A reaction wheel spins at 2,600 rpm inside a closed case. This is the case's upper half, which also carries the upper bearing. Heights are in mm above the joint with the lower half.
- The lower half is 190 across, with a spigot of 171.94, 3 high.
- Six M3 screws on a radius of 91.5 pass down through both halves.
- The rotor weighs 1.6 kg, is 166 across, and turns between heights 8 and 37.
- The upper bearing, 22 × 7, lies from 46 to 53. A spring washer, 0.5 high when pressed, sits on its outer ring and pushes with 20 N.
- Transport gives 2.5 g in any direction.
- Nothing loose may get in. Four a year.

The bearing must run true to the spigot below it, so the 172 mm bore and the 22 mm bearing seat are turned in one chucking, from 6061-T6. The second chucking finishes the outside.

Wall and roof enclose the rotor closely: 3 mm round its rim and a little over 2 above it. The side wall is only 2 mm thick, and the roof about 3. The roof rises by 7 mm from rim to hub, which brings it up to the bearing and makes it stiffer than a flat disc of that thickness. The load is light: 1.6 × 2.5 × 9.81 = 39 N. Along the axis that is more than the washer's 20 N, so in transport the rotor may press the washer flat.

The seat is 7.5 mm deep, for the 7 mm bearing and its pressed washer. Above it the hub is closed by 3 mm of metal, so no dirt gets in.

The flange is 6.5 mm thick and 190 mm across. An M3 head of 5.5 mm on the given radius clears the wall by 0.75 mm, and the rim by as much. The cover is painted black.

The model, in FreeCAD:

```python
"""Wheel cover. The joint with the lower half lies at z = 34, so z is 34 more than the brief's heights."""

import math
import FreeCAD as App
import Part
from FreeCAD import Vector

WHEEL_D = 190
WHEEL_IN_D = 172
WHEEL_SPLIT = 34
WHEEL_FLANGE = 40.5
WHEEL_TIE_R = 91.5
UPPER_RACE = 80
CLEAR = {2: 2.4, 3: 3.4, 4: 4.5, 5: 5.5, 6: 6.6, 8: 9, 12: 13, 24: 25}


def polar(r, angle):
    return r * math.cos(math.radians(angle)), r * math.sin(math.radians(angle))


def circle_of(r, count, start=0):
    return [polar(r, start + 360 * k / count) for k in range(count)]


def turned(*outline):
    """Revolves an outline of (radius, z) about Z; a third number chamfers that corner."""
    points = []
    for k, (r, z, *chamfer_size) in enumerate(outline):
        here, beside = Vector(r, 0, z), (outline[k - 1], outline[(k + 1) % len(outline)])
        if chamfer_size:
            points += [here + (Vector(p[0], 0, p[1]) - here).normalize() * chamfer_size[0] for p in beside]
        else:
            points.append(here)
    section = Part.Face(Part.makePolygon(points + points[:1]))
    return section.revolve(Vector(0, 0, 0), Vector(0, 0, 1), 360)


def pierce(shape, points, d, z0, z1):
    """Holes of diameter d at the points (x, y) from z0 to z1."""
    return shape.cut([Part.makeCylinder(d / 2, z1 - z0, Vector(x, y, z0)) for x, y in points])


WHEEL_TIES = circle_of(WHEEL_TIE_R, 6)

r, stop = WHEEL_IN_D / 2, UPPER_RACE + 7.5
cover = turned((r, WHEEL_SPLIT, 0.5), (WHEEL_D / 2, WHEEL_SPLIT, 0.5), (WHEEL_D / 2, WHEEL_FLANGE, 0.5), (r + 2, WHEEL_FLANGE), (r + 2, 75.5), (20, UPPER_RACE + 3), (16, stop + 5), (0, stop + 5),
               (0, stop + 2), (9, stop + 2), (9, stop), (11, stop), (11, UPPER_RACE, 0.5), (20, UPPER_RACE), (r, 73))
cover = pierce(cover, WHEEL_TIES, CLEAR[3], WHEEL_SPLIT, WHEEL_FLANGE)

result = cover
Part.show(result)
```
